Each suction cup of a glass lifter rides on a sprung stem, and this part guides the stem. There are eight to a machine, so 1600 a year.

The stem is 18 mm in diameter and slides 25 mm in two bronze bushes, 18 x 20 x 20 mm, one flush with each end of the guide. On top, a 30 mm washer on the stem rests on the guide. Underneath, a spring 27 mm across pushes against it.

The guide is welded to the side of a steel holder, a 60 mm square tube cut 60 mm long, whose axis lies square to the stem; the flat of that side is 48 mm high.

When the pane hangs upright, each cup puts up to 610 N across the stem at its ball joint, 104 mm beyond the guide's lower end. The stem must slide freely after welding.

The stem's side load makes a couple between the bushes, so length counts. The guide is 60 mm long, as high as the holder's wall, which puts the bush centres 40 mm apart. The lower bush then takes 610 x (114 + 40) / 40 = 2.3 kN, or 6.5 MPa.

I saw it from 35 mm square S235 bar. A flat side lies against the holder and leaves 12.5 mm of the wall on each side for the weld; a round tube would touch only along a line. The 35 mm faces also carry the washer and the spring completely.

The 20 mm bore leaves 7.5 mm of wall. It goes right through and is reamed after welding, since the heat would pull a finished bore out of true. Both ends have a small lead-in for pressing the bushes.

CAD program (FreeCAD, mm):

```python
"""Stem guide."""

import FreeCAD as App
import Part
from FreeCAD import Vector

MOUTH = 0.5
HOLDER = 60
GUIDE = 35
BUSH_D = 20
Z = Vector(0, 0, 1)

GUIDE_ENDS = [(Vector(0, 0, 0), Z), (Vector(0, 0, HOLDER), -Z)]

part = Part.makeBox(GUIDE, GUIDE, HOLDER, Vector(-GUIDE / 2, -GUIDE / 2, 0))

# Bores for a press fit, with a lead-in.
part = part.cut(Part.makeCylinder(BUSH_D / 2, HOLDER))
for spot, up in GUIDE_ENDS:
    part = part.cut(Part.makeCone(BUSH_D / 2 + MOUTH, BUSH_D / 2 - MOUTH, 2 * MOUTH, spot, up))

result = part
Part.show(result)
```
